Under a steel plate 3 mm thick hangs the upper seat of a wheel's suspension spring. Design that seat, 300 a year; it also has to guide the spring and end the wheel's upward stroke.

Measure downward from the plate's underside. The plate has a 6.6 hole on the spring's axis. The spring is 21 mm outside, of 2.2 wire, and stands between 52.5 and 122.5 when the robot is level, pressing with 84 N. Inside its lower end a screw head, 13 across, rises with the arm; its top is at 114.5. It must meet a hard stop after about 21 mm. The arm swings on a pivot 167 away, so spring and screw lean up to 7 degrees.

The hardest bump brings 400 N. Once the wheel is in, there is no room for a hand beside it.

Three jobs lie on one axis, so one turned piece does them all, in 6061-T6 bar.

The body is 22 across and 52.5 long, and its shoulder seats the 21 mm spring. Below it a nose of 14 runs 41 further down. The spring's bore is 16.6, so there is 1.3 all round when it stands upright; near the bump stop it leans, and its lower coils may touch the nose. The tip lies at 93.5, which leaves the screw head its 21 mm. A bump of 400 N on the tip's 95 mm² is about 4 MPa on average, and more at the edge that the leaning screw head meets; the nose's size comes from the spring, not from strength. Its end is chamfered so that the spring slips over it.

An M6 thread, 14 deep, takes a screw through the plate. The peg would turn with that screw, so two flats 19 apart are milled at its top for a spanner. It goes on before the wheel, while there is still room for one.

CAD program (FreeCAD, mm):

```python
"""Spring peg. Goes on before the wheel, held by its flats. Its shoulder seats the spring; its nose guides it, and is the bump stop."""

import FreeCAD as App
import Part
from FreeCAD import Vector

PITCH = {2.5: 0.45, 3: 0.5, 4: 0.7, 5: 0.8, 6: 1, 8: 1.25}
SIDES = (1, -1)
MID_Z = 176.5
ARM_R = 12
PIVOT_Z = 42
SPRING_Z, SPRING_L = PIVOT_Z + ARM_R, 70
PEG_D, PEG_FLATS, PEG_FLATS_H, PEG_NOSE_D, PEG_NOSE_L, PEG_L = 22, 19, 12, 14, 41, MID_Z - SPRING_Z - SPRING_L


def pair_of(pitch, at=(0, 0)):
    return [(at[0] + s * pitch / 2, at[1]) for s in SIDES]


def core_of(d):
    return round(d - PITCH[d], 1)


def tapped(d, depth):
    """A blind thread with its deeper core hole."""
    core_depth = depth + 3 * PITCH[d]
    thread = Part.makeCylinder(d / 2, depth, Vector(0, 0, -depth))
    core = Part.makeCylinder(core_of(d) / 2, core_depth, Vector(0, 0, -core_depth))
    return thread.fuse(core)


tip = -PEG_L - PEG_NOSE_L
peg = Part.makeCylinder(PEG_D / 2, PEG_L, Vector(0, 0, -PEG_L))
nose = Part.makeCylinder(PEG_NOSE_D / 2, PEG_NOSE_L - 1.5, Vector(0, 0, tip + 1.5))
nose_end = Part.makeCone((PEG_NOSE_D - 3) / 2, PEG_NOSE_D / 2, 1.5, Vector(0, 0, tip))
peg = peg.multiFuse([nose, nose_end]).removeSplitter()
for x, y in pair_of(PEG_FLATS + PEG_D):
    corner = Vector(x - PEG_D / 2, y - PEG_D / 2, -PEG_FLATS_H)
    peg = peg.cut(Part.makeBox(PEG_D, PEG_D, PEG_FLATS_H, corner))
peg = peg.cut(tapped(6, 14)).removeSplitter()

result = peg
Part.show(result)
```
